The contacts of a 63 A, 6 kA breaker close against this part. When they open, it must also lead the arc away to the splitter plates.

Datum: trip coil's axis and the inner face of the coil's steel yoke; x toward the moving contact, z up, y toward the cover (mm).

- Joined to the yoke's face at x 0, below the axis. The yoke ends at z -5.5; a case rib under it, x 0.1 to 2.3, reaches down to z -6.8. A 6.9 mm tube passes along the axis.
- Coil's lead: 3 mm wire along z, from 0 to -6.5, centred at x -2.5, y 5.1, to be joined on.
- Silver pad: 4 mm high, 5 mm wide, its back at x 5.2, centred at z -11.5. The moving contact presses it toward -x with 6.5 N.
- Case rib behind the pad: face at x 4.15.
- Arc chute: top at z -16.1, x -8 to 4. The arc must spread over its top.
- Case walls: y -7 and 7.
- 300,000 a year.

One strip of copper ETP, 11.6 x 1 mm, does both jobs, so the arc's root crosses no joint on its way from the pad. Over the full width the current density is 63 / 11.6 = 5.4 A/mm². At 300,000 a year the strip is stamped and bent.

The upper leg fills the 1 mm between yoke and coil lead. A 7 mm round notch clears the tube and leaves a 2.3 mm prong on each side. The coil's lead is brazed down one of them and on into the full width.

The strip then steps across to x 5.2 and turns down, which gives the pad a flat seat. Soft copper would slowly bend back under the closing blows, so this face stands only 0.05 mm in front of the case rib.

Below the pad the strip turns back as a horn. It runs 0.1 mm above the chute to x -7.5, almost the chute's full length, so the arc can spread over the plates. The bends have a 1 mm inside radius, equal to the thickness.

The model, in CadQuery:

```python
"""Fixed contact. Here the coil's axis lies at z 42 and the yoke's inner face at x -3; y points away from the cover."""

import cadquery as cq

WALL, RIB = 1.5, 1.2
RAIL_Z = 5.5
DUCT_H = 2.6
DUCT_ROOF = RAIL_Z + WALL + DUCT_H + RIB
CONTACT_X = 2.2
COIL_Z = 42
YOKE_X = (-17, -2)
YOKE_T = 1
TUBE_D = 6.9
FIXED_T = 1
FIXED_W = 11.6
FIXED_KNEE = 34
HORN_Z = 26.5
RUNNER_T = 0.8
RUNNER_Z = DUCT_ROOF + 0.05 + RUNNER_T / 2
CHUTE = (-11, 1, RUNNER_Z + 0.5, 25.9)

TUBE_MOUTH = YOKE_X[1] - YOKE_T
TOP_X = TUBE_MOUTH - FIXED_T / 2
FRONT_X = CONTACT_X - FIXED_T / 2
BEND_R = 1.5 * FIXED_T  # on the centre line

centre_line = (
    cq.Workplane("XZ")
    .moveTo(TOP_X, COIL_Z)
    .lineTo(TOP_X, FIXED_KNEE + BEND_R)
    .tangentArcPoint((TOP_X + BEND_R, FIXED_KNEE), relative=False)
    .lineTo(FRONT_X - BEND_R, FIXED_KNEE)
    .tangentArcPoint((FRONT_X, FIXED_KNEE - BEND_R), relative=False)
    .lineTo(FRONT_X, HORN_Z + BEND_R)
    .tangentArcPoint((FRONT_X - BEND_R, HORN_Z), relative=False)
    .lineTo(CHUTE[0] + 0.5, HORN_Z)
)

contact = (
    cq.Workplane("YX", origin=(TOP_X, 0, COIL_Z))
    .rect(FIXED_W, FIXED_T)
    .sweep(centre_line)
)

# forked round the coil's tube
tube = (
    cq.Workplane("YZ", origin=(TUBE_MOUTH, 0, COIL_Z))
    .circle(TUBE_D / 2 + 0.05)
    .extrude(1.5 * FIXED_T, both=True)
)

result = contact.cut(tube)
```
